This left half-shell aligns a toy's motor and gears; a right half closes it at the mid-plane. Positions run along the motor axis from the output end. A 7.4 mm hub turns from 0 to 11 mm, and a 2 mm pin on the axis needs a bearing near 20. Another 2 mm pin lies 8 mm behind, from 9.2 to 25.2, in a plate with a 4.4 mm boss. The motor, 20 mm across, 15 over flats and 25 long, starts at 25.2. A round boss stands out from each of its ends: 6 mm across and 1.6 long toward the output, 10 across and 2 long at the far end.

Fore-and-aft torso pins lie 16 mm to the side, centred 8 in front, at 3.9 and 51.9. Posts stand 12.3 mm to the side and a frame 12.1 in front. A 9.7 mm worm turns 16 mm in front, from 16 to 31.8. A cable sleeve, 8.4 by 3.6 mm, leaves the far end 8.4 in front. Screws of 2.2 mm enter 12.4 behind, at 3.6 and 35.6. Two pegs on the right half, 2 mm across and 2 long, enter at 2.4, 9.5 in front, and at 53.2, 13.4 behind. Stall torque is 0.045 N m; 20,000 a year, indoors.

All shafts lie in the parting plane, so half-round seats in one moulding line them up and the gears and motor drop in from the side. The shell is ABS, with 1.5 mm walls, 55.8 mm long and 11.8 mm deep, which clears the posts by 0.5 mm.

The hub's seat is 7.6 mm and the motor's 20.1 mm. A wall 1.8 mm thick, from 18.9 to 20.7 mm, bears the end of the axial pin in a 2.1 mm seat. Cross ribs cradle the motor.

The front wall stands at 11.9 mm, but the worm reaches to 11.15 mm. I set the wall back to 10 mm between 15 and 33 mm, which leaves 1.15 mm. The cable opening is 0.4 mm smaller than the sleeve, so closing the case squeezes it.

Two lugs reach out to the torso pins. The core forms rooms and seats, and two slides meet in the lugs' holes. The screws bite into 1.86 mm pilot holes.

CAD program (CadQuery, mm):

```python
"""Motor case. The left half: the screws bite into it."""

import math
import cadquery as cq

PITCH = 8
GAP = 0.2  # between neighbours on the grid
THICK = PITCH - GAP  # a beam, along its holes
WIDE = 7.4  # a beam, across its holes
HOLE, HOLE_LAND = 4.9, 0.3  # pin hole of the system; a friction pin grips its parallel land
COUNTERBORE, COUNTERBORE_DEPTH = 6, 0.8  # 6.2 in the system, which leaves too thin a rim
DRAFT = 0.6
SLOPE = math.tan(math.radians(DRAFT))
POST_X = 16
FINE = 0.5
PINION_TEETH = 10
FINE_TEETH = 22
SIDE_PIN_Y = FINE * (PINION_TEETH + FINE_TEETH) / 2
GEAR_PIN = 2
GEAR_BORE = 2.1
STACK = 11
SIDE_PIN_AT = 9.2
SIDE_PIN = 16
PLATE_BOSS = 4.4
BEARING_AT, BEARING, WALL_LEAD = 8.3, 1.2, 0.4  # the wall under the plate that carries the gears; it seats the output hub and the plate's boss
BRIDGE_AT = 18.9
BRIDGE = 1.8
BRIDGE_TO = 3.2
JOURNAL_BORE = 7.6
CAN, CAN_FLATS, CAN_LONG, CAN_AT, CAN_PLAY = 20, 15, 25, 25.2, 0.1  # 130-size motor
CAN_NOSE = 6
CAN_NOSE_LONG = 1.6
CAN_TAIL = 10
CAN_TAIL_LONG = 2
CASE_LONG, CASE_HALF, CASE_WALL, CASE_CORNER, CASE_EDGE = 7 * PITCH - GAP, 11.8, 1.5, 2.5, 0.5
CASE_FRONT, CASE_BACK = -11.9, 16
RELIEF_FROM, RELIEF_TO, RELIEF_FRONT = 15, 33, -10  # room for the worm
RIB = 1.2
CRADLE_AT, TAIL_RIB = (28, 42), 9
CASE_SCREWS = ((3.6, 12.4), (35.6, 12.4))
CASE_BOSS = 4.4
CASE_SEAT = 2
CASE_SCREW = 2.2
CASE_SCREW_LONG = 9.5
PEGS = ((2.4, -9.5), (53.2, 13.4))
PEG = 2
PEG_BOSS = 3.8
OUTLET_Y = -8.4
GROMMET = (8.4, 3.6)
GROMMET_SQUEEZE = 0.4
PILOT = 0.8  # of a tapping screw's diameter


def pin_hole(bore=HOLE):
    """Through a beam along y, with a counterbore at each end."""
    floor = THICK / 2 - COUNTERBORE_DEPTH
    half = [(bore / 2, HOLE_LAND / 2), (bore / 2 + (floor - HOLE_LAND / 2) * SLOPE, floor), (COUNTERBORE / 2, floor),
            (COUNTERBORE / 2 + (PITCH / 2 - floor) * SLOPE, PITCH / 2), (0, PITCH / 2)]
    other = [(r, -y) for r, y in reversed(half)]
    return cq.Workplane("XY").polyline(half + other).close().revolve(360, (0, 0, 0), (0, 1, 0))


def round_end(width):
    """Cuts an end that points along z round about y."""
    slot = cq.Workplane("XZ").center(0, -PITCH / 2).slot2D(PITCH + WIDE, WIDE, 90).extrude(width, both=True)
    return (
        cq.Workplane("XZ")
        .center(0, PITCH / 8)
        .rect(2 * PITCH, PITCH)
        .extrude(width / 2, both=True)
        .cut(slot)
    )


def case_outline(inset=0):
    """In the parting face: x up the motor, y toward the back."""
    outline = (
        cq.Workplane("XY")
        .polyline([(0, CASE_BACK - CASE_CORNER), (0, CASE_FRONT), (RELIEF_FROM - 2, CASE_FRONT), (RELIEF_FROM, RELIEF_FRONT),
                   (RELIEF_TO, RELIEF_FRONT), (RELIEF_TO + 2, CASE_FRONT), (CASE_LONG, CASE_FRONT), (CASE_LONG, CASE_BACK - CASE_CORNER)])
        .tangentArcPoint((-CASE_CORNER, CASE_CORNER))
        .lineTo(CASE_CORNER, CASE_BACK)
        .tangentArcPoint((-CASE_CORNER, -CASE_CORNER))
        .close()
    )
    return outline.offset2D(-inset, "intersection") if inset else outline


def case_seats():
    """All that runs along the motor in the parting face: journals, seats for pin and plate, the can's bed and the cable's outlet."""
    can_at = (CAN_AT + 1, 0, 0)
    flats = cq.Workplane("YZ", origin=can_at).rect(CAN_FLATS + CAN_PLAY, 2 * CAN).extrude(CAN_LONG - 2)
    seats = cq.Workplane("YZ", origin=can_at).circle((CAN + CAN_PLAY) / 2).extrude(CAN_LONG - 2).intersect(flats)
    for start, length, y, across in ((-1, STACK + 1, 0, JOURNAL_BORE), (SIDE_PIN_AT, SIDE_PIN, SIDE_PIN_Y, GEAR_PIN), (CAN_AT - CAN_NOSE_LONG - 1, CAN_NOSE_LONG + 2, 0, CAN_NOSE + CAN_PLAY),
                                     (BEARING_AT - GAP, BEARING + 2 * GAP, SIDE_PIN_Y, PLATE_BOSS + CAN_PLAY / 2), (BRIDGE_AT - 1, BRIDGE + 2, 0, GEAR_BORE),
                                     (CAN_AT + CAN_LONG - 1, CAN_TAIL_LONG + 1, 0, CAN_TAIL + CAN_PLAY)):
        seats = seats.union(cq.Workplane("YZ", origin=(start, y, 0)).circle(across / 2).extrude(length))
    outlet = (
        cq.Workplane("YZ", origin=(CASE_LONG - CASE_WALL - 1, OUTLET_Y, 0))
        .rect(GROMMET[1] - GROMMET_SQUEEZE, GROMMET[0] - GROMMET_SQUEEZE)
        .extrude(CASE_WALL + 2)
    )
    return seats.union(outlet)


LUG_AT = (THICK / 2, CASE_LONG - THICK / 2)
LUG_Y = -PITCH


def lug():
    """Stands on the case along z, with a pin hole along y through its origin."""
    root = POST_X - CASE_HALF + 1
    return (
        cq.Workplane("XY", origin=(0, 0, -root))
        .rect(WIDE + CAN_PLAY, THICK - GAP)
        .extrude(root + WIDE / 2 + CAN_PLAY, taper=DRAFT)
        .cut(round_end(PITCH))
        .cut(pin_hole())
    )


def tail_room(depth):
    """The room behind the last cradle, round the rib that holds the can's tail."""
    left, right = CRADLE_AT[-1] + RIB, CASE_LONG - CASE_WALL
    front, back = CASE_FRONT + CASE_WALL, CASE_BACK - CASE_WALL
    peg_x, peg_y = PEGS[1][0] - PEG_BOSS / 2, PEGS[1][1] - PEG_BOSS / 2

    def outline(inset):
        return [(left + inset, front + inset), (right - inset, front + inset), (right - inset, peg_y - inset),
                (peg_x - inset, peg_y - inset), (peg_x - inset, back - inset), (left + inset, back - inset)]

    draft = depth * SLOPE
    room = (
        cq.Workplane("XY")
        .polyline(outline(0)).close()
        .workplane(offset=depth)
        .polyline(outline(draft)).close()
        .loft()
    )
    rib = (
        cq.Workplane("XY", origin=(CAN_AT + CAN_LONG + CAN_PLAY + RIB / 2, TAIL_RIB / 2, 0))
        .rect(RIB, TAIL_RIB)
        .workplane(offset=depth)
        .rect(RIB + 2 * draft, TAIL_RIB + 2 * draft)
        .loft()
    )
    return room.cut(rib)


def case_half(boss):
    """The half on +z, with its walls, cradles, bosses and two lugs for pins."""
    half = case_outline().extrude(CASE_HALF, taper=DRAFT).faces(">Z").edges().chamfer(CASE_EDGE)

    rooms = cq.Sketch().face(case_outline(CASE_WALL).val())
    for start, end in ((BEARING_AT, BEARING_AT + BEARING), (CAN_AT - CAN_NOSE_LONG - CAN_PLAY, CAN_AT - CAN_PLAY),
                       (CRADLE_AT[0], CRADLE_AT[0] + RIB), (CRADLE_AT[1], CASE_LONG)):
        rooms = rooms.push([((start + end) / 2, 0)]).rect(end - start, 3 * CASE_BACK, mode="s")
    rooms = (
        rooms
        .push([(BRIDGE_AT + BRIDGE / 2, BRIDGE_TO - CASE_BACK / 2)]).rect(BRIDGE, CASE_BACK, mode="s")
        .push(CASE_SCREWS).rect(boss, boss, mode="s")
        .push(PEGS[:1]).rect(PEG_BOSS, PEG_BOSS, mode="s")
        .reset()
    )
    depth = CASE_HALF - CASE_WALL
    half = half.cut(cq.Workplane("XY").placeSketch(rooms).extrude(depth, taper=DRAFT)).cut(tail_room(depth))

    # the walls beside the gears lead them in
    for start, end in ((BEARING_AT + BEARING, BRIDGE_AT), (BRIDGE_AT + BRIDGE, CAN_AT - CAN_NOSE_LONG - CAN_PLAY)):
        lead = (
            cq.Workplane("XZ", origin=(0, SIDE_PIN_Y / 2, 0))
            .polyline([(start - WALL_LEAD, 0), (end + WALL_LEAD, 0), (end - WALL_LEAD, 2 * WALL_LEAD), (start + WALL_LEAD, 2 * WALL_LEAD)])
            .close()
            .extrude(CASE_BACK - CASE_WALL - GAP - SIDE_PIN_Y / 2, both=True)
        )
        half = half.cut(lead)

    half = half.cut(case_seats())
    for at in LUG_AT:
        half = half.union(lug().translate((at, LUG_Y, POST_X)))
    return half


holes = (
    cq.Workplane("XY")
    .pushPoints(CASE_SCREWS).circle((PILOT * CASE_SCREW + CAN_PLAY) / 2)
    .pushPoints(PEGS).circle((PEG + CAN_PLAY) / 2)
    .extrude(CASE_SCREW_LONG - CASE_SEAT + 1, taper=DRAFT)
)

result = case_half(CASE_BOSS).cut(holes)
```
